Eight of these go into each battery pack, 320,000 a year. Each joins a battery block to the shell, four below the blocks and four above.

- Faces to join: a block's flat ABS side, 151 x 94 mm, and a flat PC-ABS floor or roof. Seen from one corner of the block, a boss on the roof reaches 20 mm in along the long edge; keep clear of it.
- Gap between the faces: 1 mm at most.
- The faces are moulded and not perfectly flat.
- Load: the pack weighs 10.9 kg and may be lifted by either half of the shell, so four pads carry it all, in tension.
- Flame-retardant; 0 to 40 °C for five years.

Two moulded faces never meet all over, so a soft layer with adhesive on both sides does the joining. Two-sided foam tape, 0.8 mm thick and rated HF-1, fits the gap and gives a little where a face is high.

The pad is 120 x 70 mm. Four make 33,600 mm², and 107 N over that is 0.003 MPa, low enough for foam tape that hangs for a while in a warm room. This still needs a test at 40 °C.

On a 151 mm block, 120 mm of length leaves 31 mm to share between the ends, so the pad can sit clear of the boss. One size serves floor and roof.

It is a plain rectangle with 2 mm corners, cut from stock tape on a steel-rule die.

The part in OpenSCAD (millimetres):

```openscad
// Foam pad.

$fn = 96;

pad = [120, 70, 2];
pad_t = 0.8;

module die_cut(length, width, radius, thickness) {
    linear_extrude(height = thickness)
        offset(r = radius)
            square([length - 2 * radius, width - 2 * radius], center = true);
}

die_cut(pad[0], pad[1], pad[2], pad_t);
```
